- Floor of a quadcopter's battery box. It carries 8 kg of packs, and a 10 kg payload hangs from it; landings reach 3 g.
- Datum: floor centre, x toward the rear, y sideways.
- It hangs on six posts, M3, at x = -111, 0 and 120.75, y = ±86.25.
- Walls 1 mm thick stand on it with tabs 18 mm long and 2 mm high: side walls at y = ±89.5, tabs at x = ±32 and ±92; rear wall at x = 124, tabs at y = ±40.
- The payload's six M3 spacers sit below, at x = 0 and ±65, y = ±95.
- Two packs, 216 mm long, stand at y = ±34. Each is held by a 20 mm strap running lengthwise round pack and floor.
- The door's outer face is at x = -128.
- The packs need air from below. Make 200 a year, as light as possible.

At 3 g, packs and payload pull with about 540 N, an average of 90 N a post. A flat plate of 2 mm carbon-epoxy (stock class phenolic laminate) takes this in bending, at an estimated 93 MPa that a test must confirm. It is drilled and routed in one set-up.

The outline is 258 x 200 mm. That leaves 3.3 mm of material outside the payload's holes and 4.4 mm behind the rear wall's slots, and carries the floor 1 mm past the door. Wall slots are 1.2 mm wide for the 1 mm walls, and the plate is as thick as their tabs are high, so no tab stands out below.

Twelve slots, 58 x 22 mm, let air in and save mass. They stay within 101 mm of the middle lengthwise, which keeps a rib of nearly 6 mm to the strap slots. Those are 24 x 3.5 mm, at x = ±108.6, so each strap drops straight down at the pack's end.

The model, in CadQuery:

```python
"""Box floor."""

import cadquery as cq

CLEAR = {2: 2.4, 2.5: 2.9, 3: 3.4, 4: 4.3}  # clearance holes, ISO 273; M4 of the fine series
PLATE_T = 2
WALL_T = 1
TAB_L = 18
TAB_SLOT_W = 1.2
TAB_SLOT_SHORT = 0.2
BOX_HALF_W = 89
FLOOR_L, FLOOR_W, FLOOR_R = 258, 200, 2
REAR_X = 124
BOX_TABS, REAR_TABS = (-92, -32, 32, 92), (-40, 40)
FLOOR_VENT, FLOOR_VENT_GRID = (58, 22), (72, 36, 3, 4)
BOX_POST_W = 5.5  # square; the floor hangs on the posts, and the walls are screwed to them
BOX_POST_X, BOX_POST_Y = (-111, 0, REAR_X - (WALL_T + BOX_POST_W) / 2), BOX_HALF_W - BOX_POST_W / 2
PACK_L = 216
PACK_W = 68
STRAP_T = 1.2
STRAP_SLOT = (24, 3.5)
STRAP_SLOTS_AT = ((PACK_L + STRAP_T) / 2, PACK_W / 2)
HANGER_X, HANGER_Y = (-65, 0, 65), 95


def four(x, y):
    """A point and its three mirror images."""
    return [(i * x, j * y) for j in (1, -1) for i in (1, -1)]


BOX_POSTS = [(x, j * BOX_POST_Y) for j in (1, -1) for x in BOX_POST_X]
HANGERS = [(x, j * HANGER_Y) for j in (1, -1) for x in HANGER_X]


def box_seats(plate):
    """The slots for the walls' tabs and the holes for the posts' screws."""
    tab_slot = (TAB_L - TAB_SLOT_SHORT + TAB_SLOT_W, TAB_SLOT_W)
    return (
        plate
        .pushPoints([(x, j * (BOX_HALF_W + WALL_T / 2)) for x in BOX_TABS for j in (1, -1)])
        .slot2D(*tab_slot)
        .cutThruAll()
        .pushPoints([(REAR_X, y) for y in REAR_TABS])
        .slot2D(*tab_slot, angle=90)
        .cutThruAll()
        .pushPoints(BOX_POSTS)
        .hole(CLEAR[3])
    )


floor = (
    cq.Workplane("XY")
    .rect(FLOOR_L, FLOOR_W)
    .extrude(PLATE_T)
    .edges("|Z")
    .fillet(FLOOR_R)
    .faces(">Z")
    .workplane(origin=(0, 0, PLATE_T))
)
floor = (
    box_seats(floor)
    .pushPoints(HANGERS)
    .hole(CLEAR[3])
    .rarray(*FLOOR_VENT_GRID)
    .slot2D(*FLOOR_VENT)
    .cutThruAll()
    .pushPoints(four(*STRAP_SLOTS_AT))
    .slot2D(*STRAP_SLOT, angle=90)
    .cutThruAll()
)

result = floor
```
